A camera head tilts on a pair of small bearings, and this part ties the head to their inner rings and carries the magnet that reports its angle. Measure from the fixed pod's inner face, outward positive.

In the head, a hub face at -4.3 mm has a 4.01 mm bore down to -5.1, then an M3 x 0.35 thread to -8.9, where the head's electronics begin. The bearings, 4 x 7 x 2.5, lie at -4.3 to -1.8 and -1.5 to 1.0, with a shim between. A ring magnet, 11 mm outside, 7 mm bore and 1.5 mm thick, must lie at 1.5 to 3.0, since a sensor board at 3.3 reads it. Access is from outside only, before magnet and board go on. The hand load is 30 N, along or across the axis; 1,200 are built a year.

Everything goes in from outside, so the part is a long screw whose head does the clamping. Tightened into the hub, it squeezes both inner rings and the shim against the hub's face.

A thread centres poorly. The 3.99 mm journal therefore runs on 0.6 mm into the hub's bore and centres the head there. Behind it a 2.5 mm relief, 1 mm wide, gives the threading tool its run-out; 30 N along the axis stresses it to only 6 MPa. The thread is 3 mm long and ends flush with the hub's far side.

A 4.9 mm collar presses on the inner ring alone and holds the 9.6 mm flange 0.15 mm off the outer ring. The magnet is bonded on that flange, round a 6.9 mm spigot that leaves room for glue. A slot across the spigot, 1 mm wide and 0.8 mm deep, takes the screwdriver.

Stainless 303 suits the fine thread, and journal, collar and thread are turned in one chucking.

The part in OpenSCAD (millimetres):

```openscad
// Pitch shaft.
//
// Screws into the head with M3 x 0.35 and clamps both inner rings against the head's hub; holds the encoder magnet.
//
// Its thread is primed and locked with medium anaerobic threadlocker (Loctite 243), and breaks away at about 0.3 N m.

$fn = 96;
eps = 0.01;

POD_X = 25.2;  // inner faces of the pods
M3 = 3;
MF74 = [4, 7, 2.5];  // flanged bearing: bore, outside, width
FLANGE_T = 0.6;
SHIM = [4, 5, 0.3];  // between the inner rings of pitch
RING_RELIEF = 0.15;  // keeps what clamps an inner ring off the outer one
JOURNAL = 0.01;  // play of a shaft in its bearings, until the inner rings are clamped
MAGNET_D = 11;
MAGNET_H = 1.5;
SPIGOT_D = 6.9;  // leaves glue room in a magnet whose bore is 0.05 under
SPIGOT_LEAD_IN = 0.15;
RETAINER_D = 9.6;
RETAINER_FLANGE_H = 0.5;
PITCH_BOSS_END = -3.7;
PITCH_JOURNAL_IN = 0.6;
RELIEF_W = 1;
RELIEF_D = 2.5;
DRIVER_SLOT = 0.8;
DRIVER_SLOT_W = 1;
MOTOR_BLOCK_X = 16.3;
RETAINER_H = RETAINER_FLANGE_H + MAGNET_H;
PITCH_PAIR = PITCH_BOSS_END - FLANGE_T;  // where the pair of bearings starts
PITCH_SHAFT_SEAT = PITCH_PAIR + 2 * MF74[2] + SHIM[2];
WELL_HUB = PITCH_PAIR;
PITCH_SHAFT_TIP = MOTOR_BLOCK_X - POD_X;

// Corners [diameter, z] or [diameter, z, chamfer] of a turned piece, as points [radius, z].
function broken(outline) =
    let (n = len(outline), points = [for (c = outline) [c[0] / 2, c[1]]])
    [for (i = [0 : n - 1])
        let (corner = outline[i], point = points[i],
             neighbours = [points[(i + n - 1) % n], points[(i + 1) % n]])
        each len(corner) > 2
            ? [for (p = neighbours) point + (p - point) / norm(p - point) * corner[2]]
            : [point]];

function journal(bearing) = bearing[0] - JOURNAL;

function inner_ring_d(bearing) = bearing[0] + 0.3 * (bearing[1] - bearing[0]);

// A collar on the inner ring, and the flange and spigot that take the encoder magnet.
function magnet_seat(bearing, z) = [
    [inner_ring_d(bearing), z],
    [inner_ring_d(bearing), z + RING_RELIEF],
    [RETAINER_D, z + RING_RELIEF],
    [RETAINER_D, z + RETAINER_FLANGE_H],
    [SPIGOT_D, z + RETAINER_FLANGE_H],
    [SPIGOT_D, z + RETAINER_H, SPIGOT_LEAD_IN],
];

PITCH_SHAFT_SHOULDER = WELL_HUB - PITCH_JOURNAL_IN;
PITCH_SHAFT_TOP = PITCH_SHAFT_SEAT + RETAINER_H;
PITCH_SHAFT = [
    [0, PITCH_SHAFT_TIP],
    [M3, PITCH_SHAFT_TIP, 0.3],
    // thread relief
    [M3, PITCH_SHAFT_SHOULDER - RELIEF_W],
    [RELIEF_D, PITCH_SHAFT_SHOULDER - RELIEF_W],
    [RELIEF_D, PITCH_SHAFT_SHOULDER],
    [journal(MF74), PITCH_SHAFT_SHOULDER, 0.15],
    [journal(MF74), PITCH_SHAFT_SEAT],
    each magnet_seat(MF74, PITCH_SHAFT_SEAT),
    [0, PITCH_SHAFT_TOP],
];

module pitch_shaft() {
    difference() {
        rotate_extrude() polygon(broken(PITCH_SHAFT));
        // driver slot
        translate([-MAGNET_D, -DRIVER_SLOT_W / 2, PITCH_SHAFT_TOP - DRIVER_SLOT])
            cube([2 * MAGNET_D, DRIVER_SLOT_W, DRIVER_SLOT + eps]);
    }
}

pitch_shaft();
```
